Design the wheel of the first reduction in a small joint drive, 70:13. Heights count from the gear case's floor.

The pinion has 13 teeth of module 0.5, 20° pressure angle and a profile shift of +0.4. It stands from 1 to 6 mm, with its axis 20.75 mm from the wheel's. Above it the pinion shaft narrows to 5.5 mm, and the wheel must pass that neck as it is lowered into mesh.

The wheel's own shaft is 8.02 mm in diameter up to a shoulder at 7.5 mm. It holds a 2 × 2 × 6 key, centred at 4 mm and 0.8 mm proud. The case wall comes within 18.5 mm of this axis, and another wheel turns overhead at 14.4 mm.

Expect 2.6 N m steadily and 3.9 N m for moments, in both directions, at about 740 rpm in grease. Quantity: 800 a year.

Seventy teeth of module 0.5 fit the 20.75 mm centres exactly if the wheel's profile shift is −0.4, the opposite of the pinion's. The tips then measure 35.6 mm across. They pass the pinion shaft's neck by 0.2 mm and the case wall by 0.7 mm.

At 2.6 N m the teeth carry about 150 N on a 4 mm face, and contact pressure is estimated at 1,100 MPa. That calls for a hard flank, so the wheel is 16MnCr5: turned, drilled, broached, hobbed and then case-hardened. Hardening can move the bore by a hundredth or two, as much as the whole 0.02 mm press, so the bore is left undersize and ground to 8 mm afterwards.

The teeth run from 1.5 to 5.5 mm, inside the pinion's width, so a small error in height costs no contact. A 14 mm hub continues to the shaft's shoulder. It gives the press fit 6 mm of length and leaves 2 mm of steel over the keyway.

Six 7 mm holes on a 23 mm circle lighten the web. They leave 1.7 mm of rim under the tooth roots.

CAD program (FreeCAD, mm):

```python
"""First wheel. The gear case's floor is at Z = 16.5."""

import math
import FreeCAD as App
import Part
from FreeCAD import Vector

STAGES = ((0.5, 13, 70, 0.4), (0.8, 13, 63, 0.4), (1, 15, 65, 0.4))  # module, pinion, wheel, pinion's shift: 113 to 1 in all
BACKLASH = 0.06  # of the module, off each gear
FIRST_WHEEL_Z = (18, 22)
FIRST_HUB_TOP = 24
FIRST_HOLES = (11.5, 7)
FIRST_SEAT = 8
FIRST_KEY = (2, 6, 1.2, 20.5)
UP = Vector(0, 0, 1)


def revolved(profile):
    """A body of revolution about Z from corners (r, z)."""
    points = [Vector(r, 0, z) for r, z in profile]
    return Part.Face(Part.makePolygon(points + points[:1])).revolve(Vector(0, 0, 0), UP, 360)


def tip_diameter(stage):
    module, _, wheel_teeth, shift = STAGES[stage]
    return module * (wheel_teeth + 2 - 2 * shift)


def gear(stage):
    """The involute outline of a stage's wheel, 20 degrees, with a tooth on +X; its tips run past the blank."""
    module, _, teeth, shift = STAGES[stage]
    shift = -shift
    angle, pitch = math.radians(20), module * teeth / 2
    base, root, tip = pitch * math.cos(angle), pitch + module * (shift - 1.25), pitch + module * (shift + 1.1)

    def involute(r):
        return math.sqrt((r / base) ** 2 - 1) - math.acos(base / r)

    def half(r):
        return (math.pi / 2 + 2 * shift * math.tan(angle) - BACKLASH) / teeth + involute(pitch) - involute(r)

    def spot(r, a):
        return Vector(r * math.cos(a), r * math.sin(a), 0)

    radii = (root, root + 0.45 * (tip - root), tip)
    edges = []
    for k in range(teeth):
        a, b = k * math.tau / teeth, (k + 1) * math.tau / teeth
        rise = [spot(r, a - half(r)) for r in radii]
        fall = [spot(r, a + half(r)) for r in reversed(radii)]
        edges += [
            Part.Arc(*rise).toShape(),
            Part.LineSegment(rise[-1], fall[0]).toShape(),
            Part.Arc(*fall).toShape(),
            Part.LineSegment(fall[-1], spot(root, b - half(root))).toShape(),
        ]
    return Part.Face(Part.Wire(edges))


def cut_teeth(body, stage, span):
    z0, z1 = span
    teeth = gear(stage).extrude(Vector(0, 0, z1 - z0))
    teeth.translate(Vector(0, 0, z0))
    ring = Part.makeCylinder(tip_diameter(stage) / 2 + 1, z1 - z0, Vector(0, 0, z0)).cut(teeth)
    return body.cut(ring)


def polar(r, angle):
    return r * math.cos(math.radians(angle)), r * math.sin(math.radians(angle))


FIRST_WHEEL_PROFILE = [
    (FIRST_SEAT / 2, FIRST_WHEEL_Z[0]),
    (tip_diameter(0) / 2, FIRST_WHEEL_Z[0]),
    (tip_diameter(0) / 2, FIRST_WHEEL_Z[1]),
    (7.8, FIRST_WHEEL_Z[1]),
    (7, FIRST_WHEEL_Z[1] + 0.8),
    (7, FIRST_HUB_TOP),
    (FIRST_SEAT / 2 + 0.2, FIRST_HUB_TOP),
    (FIRST_SEAT / 2, FIRST_HUB_TOP - 0.2),
]


def keyway(bore_d, key, z0, z1):
    width, _, depth, _ = key
    return Part.makeBox(bore_d / 2 + width - depth + 0.2, width, z1 - z0, Vector(0, -width / 2, z0))


def ring_of(count, r, start=30):
    return [polar(r, start + 360 * k / count) for k in range(count)]


wheel = revolved(FIRST_WHEEL_PROFILE)
wheel.rotate(Vector(0, 0, 0), UP, 180 / STAGES[0][2])  # the seam falls between two teeth
wheel = cut_teeth(wheel, 0, FIRST_WHEEL_Z)
wheel = wheel.cut(keyway(FIRST_SEAT, FIRST_KEY, FIRST_WHEEL_Z[0], FIRST_HUB_TOP))
for x, y in ring_of(6, FIRST_HOLES[0]):
    wheel = wheel.cut(Part.makeCylinder(FIRST_HOLES[1] / 2, FIRST_WHEEL_Z[1] - FIRST_WHEEL_Z[0], Vector(x, y, FIRST_WHEEL_Z[0])))

result = wheel
Part.show(result)
```
